The tray carries a circuit board on the back of a sensor glove and holds its two leads. Datum: board centre, x to the thumb, y to the wrist, z away from the hand.

The board is 45 x 33 x 1 mm, underside at z 2.4, with solder joints under 1 mm high. M2 x 5 screws pass through cover and board at (18.5, -6.5) and (-18.5, 4.5), and reach 2.8 mm below it. The cover is 47.6 x 35.6 inside and 50 x 38 outside; its edge is at z 0.8.

The cloth to glue to lies about 1 mm below z 0 in the middle and falls 0.5 to 6 mm toward the ends in x. The leads' sleeves, 3.2 mm across and side by side, end at (-24, 24) with their undersides at z 3.8. They run toward the little finger, 10° toward the wrist. A snag pulls with 10 N. Build 20 a year.

A saddle shaped to the hand, with an arm reaching out under a cover, suits printing in PA12 powder. It needs no tool at 20 a year.

The plate is 47 x 35 mm, 0.3 clear of the cover all round. The board rests on a ledge 1.5 mm wide, over a recess 1 mm deep for the solder joints. Two 6.2 mm bosses with 3 mm holes take brass inserts, set in hot. The underside follows the hand, so the glue line is even.

A gusset passes 0.3 mm under the cover's edge and carries a tongue 6.4 wide and 3.2 thick, which stands out 8.2. It has room for two 2.5 mm cable ties, and an 8.4 mm head that stops them slipping off. Where the gusset is only 3 mm thick it is about 11 wide. 10 N across the tongue's tip, at a 15 mm arm, twists it with 150 / (0.28 x 11 x 9) = 5 MPa and bends it with about 4, which PA12 bears easily.

CAD program (FreeCAD, mm):

```python
"""Board tray."""

import math
import FreeCAD as App
import Part
from FreeCAD import Vector

PALM_ROWS = [(-5.6, -30, 29, -20, 20, 2.6), (4, -31, 29, -20, 20, 2.6), (12, -33, 30, -20, 20, 2.6), (20, -35, 31, -19, 20, 2.6), (28, -38, 32, -18, 19, 2.7), (36, -40, 33, -17, 18.5, 3),
             (44, -42, 34, -15, 18, 3.4), (52, -44, 35, -14, 17.5, 3.6), (60, -45, 36, -12, 17, 3.6), (68, -46, 36.3, -11, 16, 3.6), (76, -47, 36.3, -11, 14, 3.6)]
PALM_FULLNESS = 2.6
MOUNDS = [((24, -14, 27), 19, 19, 13), ((-26, -16, 30), 20, 20, 3), ((-4, -16, 48), 16, 16, -3), ((-8, -11, 70), 20, 4, -1.2), ((-8, -12, 81), 15, 7, 2.5), ((-18, 12, 89), 10, 8, -1.2),
          ((-19, 17, 57), 10, 16, -3)]
MOUND_FADE = 14
PALM_BOTTOM = PALM_ROWS[1][0]  # the glove's seam to its cuff; the mounds fade out toward it
WEBS = [(-50, 81), (-39, 86), (-29.7, 88.5), (-20, 97), (-9.3, 96), (2, 98), (13.1, 95), (24, 90), (39, 88)]  # x, z
KNUCKLE_ZONE, KNUCKLE_ROOM, WEB_SLOPE, WEB_SHARE = (58, 74), 0.7, 8, 0.3  # where the palm takes the fingers' outline, and how far outside it; the length over which it thins, and to what
FINGERS = {
    "Index": dict(knuckle=(24.4, 1.8, 78), fan=3, flex=8, radius=11, lower=10),
    "Middle": dict(knuckle=(2, 5.9, 80), fan=0, flex=11, radius=10.5, lower=19),
    "Ring": dict(knuckle=(-19.5, -0.6, 79), fan=0, flex=-2, radius=9.5, lower=18),
    "Little": dict(knuckle=(-37.1, 4.6, 69), fan=-6, flex=8, radius=8.5, lower=16),
}
ROOT_DEPTH = 10  # how far below the lower band a finger's round begins
UNIT_AT, UNIT_SLOPE = (-4, 19.8, 29), 4
HAND_BOARD = (45, 33, 1.0)
HAND_BOARD_Z = 2.4
BOARD_CORNER = 2
HAND_SCREWS = [(18.5, -6.5), (-18.5, 4.5)]
TRAY_MARGIN, TRAY_FLOOR_Z, TRAY_LEDGE = 1, 1.4, 1.5
COVER_GAP = 0.3
COVER_WALL = 1.2
COVER_BOTTOM_Z = 0.8
COVER_TOP_Z = 9.9
BOSS_D = 6.2
INSERT_D = 3
TONGUE_AT, TONGUE_SLANT = (-25, 24), 80  # the tongue's root, which the leads' sleeves overrun by 1
TONGUE, TONGUE_ROOT, TONGUE_HEAD, TONGUE_ROUND, GUSSET = 3.2, 3, 1.2, 0.5, (-21, -8)  # the gusset's ends along the tray's edge
TIES_AT, TIE_WIDTH, TIE = (1, 4.5), 2.5, 1
TONGUE_LENGTH = TIES_AT[-1] + TIE_WIDTH + TONGUE_HEAD
SADDLE = 0.4  # the leads lie so high over the board's face
BEND_SLEEVE_D = 3.2
BEND_SLEEVE_LAP = 1
X, Y, Z = Vector(1, 0, 0), Vector(0, 1, 0), Vector(0, 0, 1)
IN_HAND = {name: App.Placement(Vector(*f["knuckle"]), App.Rotation(Y, f["fan"]) * App.Rotation(X, f["flex"])) for name, f in FINGERS.items()}
UNIT = App.Placement(Vector(*UNIT_AT), App.Rotation(X, UNIT_SLOPE - 90))  # in the hand's frame
CLAMP = App.Placement(Vector(*TONGUE_AT, HAND_BOARD_Z + HAND_BOARD[2]), App.Rotation(Z, 180 + TONGUE_SLANT))  # in the unit's frame


def row_at(rows, z):
    """The row at z, on curves that pass through the given rows and never overshoot them."""
    k = next((k for k in range(len(rows) - 1) if z <= rows[k + 1][0]), len(rows) - 2)
    h, out = rows[k + 1][0] - rows[k][0], []
    t = (z - rows[k][0]) / h
    for column in range(len(rows[0])):
        rates = [(b[column] - a[column]) / (b[0] - a[0]) for a, b in zip(rows, rows[1:])]
        p, q = [rates[0], *(2 * a * b / (a + b) if a * b > 0 else 0 for a, b in zip(rates, rates[1:])), rates[-1]][k:k + 2]
        out.append((1 - t) ** 2 * ((1 + 2 * t) * rows[k][column] + t * h * p) + t * t * ((3 - 2 * t) * rows[k + 1][column] + (t - 1) * h * q))
    return out


def eased(rows, step):
    """Rows at even steps: a loft through uneven sections bulges."""
    count = round((rows[-1][0] - rows[0][0]) / step)
    return [row_at(rows, rows[0][0] + (rows[-1][0] - rows[0][0]) * k / count) for k in range(count + 1)]


def rays(count):
    return [Vector(math.cos(math.tau * k / count), math.sin(math.tau * k / count), 0) for k in range(count)]


def ring(z, x0, x1, y0, y1, front=2.0, back=None, count=24):
    """An oval at height z. Fullness 2 is an ellipse, 4 nearly a rounded box; front is the palm side."""
    a, b, points = (x1 - x0) / 2, (y1 - y0) / 2, []
    for ray in rays(count):
        n = back if back and ray.y > 0 else front
        r = (abs(ray.x) ** n + abs(ray.y) ** n) ** (-1 / n)
        points.append(Vector(x0 + a + a * r * ray.x, y0 + b + b * r * ray.y, z))
    return points


def outward(points):
    """The outward direction at each point of a ring, in the ring's plane."""
    quarter = len(points) // 4
    up = (points[quarter] - points[0]).cross(points[2 * quarter] - points[0])
    return [(points[(k + 1) % len(points)] - points[k - 1]).cross(up).normalize() for k in range(len(points))]


def reach(outline, centre, ray):
    """How far an outline in a plane of constant z lies from centre, along the ray."""
    c, s, x, y = ray.x, ray.y, centre.x, centre.y
    local = [((px - x) * c + (py - y) * s, (py - y) * c - (px - x) * s) for px, py in outline]
    return max(u0 + (u1 - u0) * v0 / (v0 - v1) for (u0, v0), (u1, v1) in zip(local, local[1:] + local[:1]) if v0 * v1 <= 0 and v0 != v1)


def flat(points):
    return [(p.x, p.y) for p in points]


def hoops(rings):
    wires = []
    for r in rings:
        curve = Part.BSplineCurve()
        curve.interpolate(Points=r, PeriodicFlag=True, Parameters=[float(k) for k in range(len(r) + 1)])
        wires.append(Part.Wire([curve.toShape()]))
    return wires


def lofted(rings):
    return Part.makeLoft(hoops(rings), True, False, False, 8)


def smooth(value, low, high):
    return math.sin(math.pi / 2 * min(1, max(0, (value - low) / (high - low)))) ** 2


def web_z(x):
    return row_at(WEBS, x)[1]


def knuckle_line():
    """The middles of the four fingers where they leave the hand, and the outline of a cloth drawn round them."""
    middles = [IN_HAND[name].multVec(Vector(0, 0, f["lower"] - ROOT_DEPTH / 2)) for name, f in FINGERS.items()]
    sides = [max((c + ray * (f["radius"] + KNUCKLE_ROOM) for c, f in zip(middles, FINGERS.values())), key=ray.dot) for ray in rays(72)]
    return middles, flat(sides)


def palm_ring(z, count=56):
    _, x0, x1, y0, y1, back = row_at(PALM_ROWS, min(z, PALM_ROWS[-1][0]))
    plain = ring(z, x0, x1, y0, y1, PALM_FULLNESS, back, count)
    share = smooth(z, *KNUCKLE_ZONE)
    if share:
        (index, *_, little), outline = knuckle_line()
        centre = Vector((x0 + x1) / 2, (y0 + y1) / 2, z)
        plain = [p + (p - centre) * (share * (reach(outline, centre, (p - centre).normalize()) / (p - centre).Length - 1)) for p in plain]
        for k, p in enumerate(plain):
            spine = little + (index - little) * min(1, max(0, (p.x - little.x) / (index.x - little.x)))
            thinned = (1 - WEB_SHARE) * smooth(z - web_z(p.x), 1 - WEB_SLOPE, 1)
            plain[k] = p + (Vector(spine.x, spine.y, z) - p) * thinned

    def swell(p):
        return sum(h * math.exp(-((p.x - x) ** 2 + (p.y - y) ** 2) / wide ** 2 - ((p.z - at) / high) ** 2) for (x, y, at), wide, high, h in MOUNDS)

    return [p + n * (smooth(z, PALM_BOTTOM, PALM_BOTTOM + MOUND_FADE) * swell(p)) for p, n in zip(plain, outward(plain))]


def palm_rings():
    heights = [row[0] for row in eased(PALM_ROWS[:-2], 3.2)]
    return [palm_ring(z) for z in heights + list(range(round(heights[-1]) + 2, max(z for _, z in WEBS) + 4, 2))]


def unit_block(margin, bottom, height):
    """The board's rounded outline, grown by margin, as a block that stands on bottom."""
    length, width = HAND_BOARD[0] + 2 * margin, HAND_BOARD[1] + 2 * margin
    block = Part.makeBox(length, width, height, Vector(-length / 2, -width / 2, bottom))
    upright = [e for e in block.Edges if e.BoundBox.ZLength > height / 2]
    return block.makeFillet(max(BOARD_CORNER + margin, 1), upright)


def tongue():
    """In the unit's frame: a gusset passes under the cover's wall and rises to the leads; a head keeps the ties on."""
    half, edge = BEND_SLEEVE_D, HAND_BOARD[1] / 2
    top, bottom = CLAMP.Base.z, COVER_BOTTOM_Z - COVER_GAP - TONGUE_ROOT
    root = flat(CLAMP.multVec(Vector(side * half, 0, 0)) for side in (-1, 1))
    corners = [Vector(x, y, bottom) for x, y in [(GUSSET[0], edge), (GUSSET[1], edge), *root]]
    gusset = Part.Face(Part.makePolygon(corners + corners[:1])).extrude(Vector(0, 0, top - bottom))
    gusset = gusset.cut(unit_block(TRAY_MARGIN + 2 * COVER_GAP + COVER_WALL, COVER_BOTTOM_Z - COVER_GAP, COVER_TOP_Z))

    neck = Part.makeBox(2 * half, TONGUE_LENGTH - TONGUE_HEAD + BEND_SLEEVE_LAP, TONGUE, Vector(-half, TONGUE_HEAD - TONGUE_LENGTH, SADDLE - TONGUE))
    head = Part.makeBox(2 * (half + TIE), TONGUE_HEAD, TONGUE, Vector(-half - TIE, -TONGUE_LENGTH, SADDLE - TONGUE))
    head = head.makeFillet(TONGUE_ROUND, [e for e in head.Edges if e.BoundBox.YMax < -TONGUE_LENGTH + 0.01])
    arm = neck.fuse(head).removeSplitter().transformed(CLAMP.toMatrix())
    return gusset.fuse(arm).removeSplitter()


tray = unit_block(TRAY_MARGIN, HAND_BOARD_Z - 10, 10)
pocket = unit_block(-TRAY_LEDGE, TRAY_FLOOR_Z, HAND_BOARD_Z)
for x, y in HAND_SCREWS:
    boss = Part.makeCylinder(BOSS_D / 2, HAND_BOARD_Z + 2, Vector(x, y, TRAY_FLOOR_Z - 1))
    if x < 0:
        boss.rotate(Vector(x, y, 0), Z, 180)  # the seam lies within the tray's wall
    pocket = pocket.cut(boss)
tray = tray.cut(pocket)
tray = tray.fuse(tongue()).removeSplitter()
to_unit = UNIT.inverse()
tray = tray.cut(lofted([[to_unit.multVec(p) for p in r] for r in palm_rings()]))  # saddle for the back of the hand
for x, y in HAND_SCREWS:
    tray = tray.cut(Part.makeCylinder(INSERT_D / 2, 10, Vector(x, y, HAND_BOARD_Z - 10)))

result = tray
Part.show(result)
```
